The talk button of a plush toy is pressed through a 5.2 mm round hole in a 2 mm case wall. Behind the hole sits a small push switch with a 2 mm round stem, whose tip ends 0.4 mm short of the wall's inner face. It closes after 0.25 mm at 1.6 N, and its own dome pushes back.

Design what the finger touches. A circuit board's edge lies 2.1 mm behind the wall, and the switch must close before anything meets it. Outside, a cloth flap rests 2.7 mm from the wall and must not press the button. Children will push hard, and the piece must not come out through the hole. The yearly need is 20,000.

A flange does the holding. At 6.2 mm it is 1 mm wider than the hole, so the cap can't leave even if its grip on the stem fails. I place it 0.3 mm behind the wall and make it 1.2 mm thick. That leaves 0.6 mm to the board's edge, more than twice the 0.25 mm stroke.

The button itself is 4.6 mm across, with 0.3 mm of play all round, and stands 1 mm out of the wall. The flap stays 1.7 mm away. Its top edge is rounded by 0.6 mm for the finger.

ABS, injection moulded, with a core pin for the stem's pocket. The stem ends so low that the pocket is only 1.1 mm deep. Its 0.04 mm of squeeze is light on purpose, as a tighter fit could split the cap, and the flange makes a loose one harmless.

CAD program (build123d, mm):

```python
"""Button cap. z = 0 is the flange's face behind the port wall."""

from build123d import *

DOWN = (Align.CENTER, Align.CENTER, Align.MAX)
CASE_H = 80
WALL = 2
RIB_DRAFT = 0.8
TALK_AT, BUTTON_D, BUTTON_OUT, BUTTON_FLANGE_D = (-13.4, -33.7), 4.6, 1, 6.2
TACT = (4.5, 3, 3.2)
TACT_STEM_D = 2
TACT_STEM_OUT = 2.4
CAP_T = 1.2
CAP_PLAY = 0.3
CAP_GRIP = 0.04
PORT_WALL = WALL - CASE_H / 2

stem_tip = PORT_WALL + CAP_PLAY - (TALK_AT[1] - TACT[1] / 2 - TACT_STEM_OUT)
with BuildPart() as cap:
    with BuildSketch():
        Circle(BUTTON_D / 2)
    extrude(amount=CAP_PLAY + WALL + BUTTON_OUT, taper=RIB_DRAFT)
    fillet(cap.edges().group_by(Axis.Z)[-1], 0.6)
    Cylinder(BUTTON_FLANGE_D / 2, CAP_T, align=DOWN)
    with Locations((0, 0, stem_tip)):
        Cylinder((TACT_STEM_D - CAP_GRIP) / 2, stem_tip + CAP_T, align=DOWN, mode=Mode.SUBTRACT)
    chamfer(cap.faces().sort_by(Axis.Z)[0].inner_wires()[0].edges(), 0.3)

result = cap.part
```
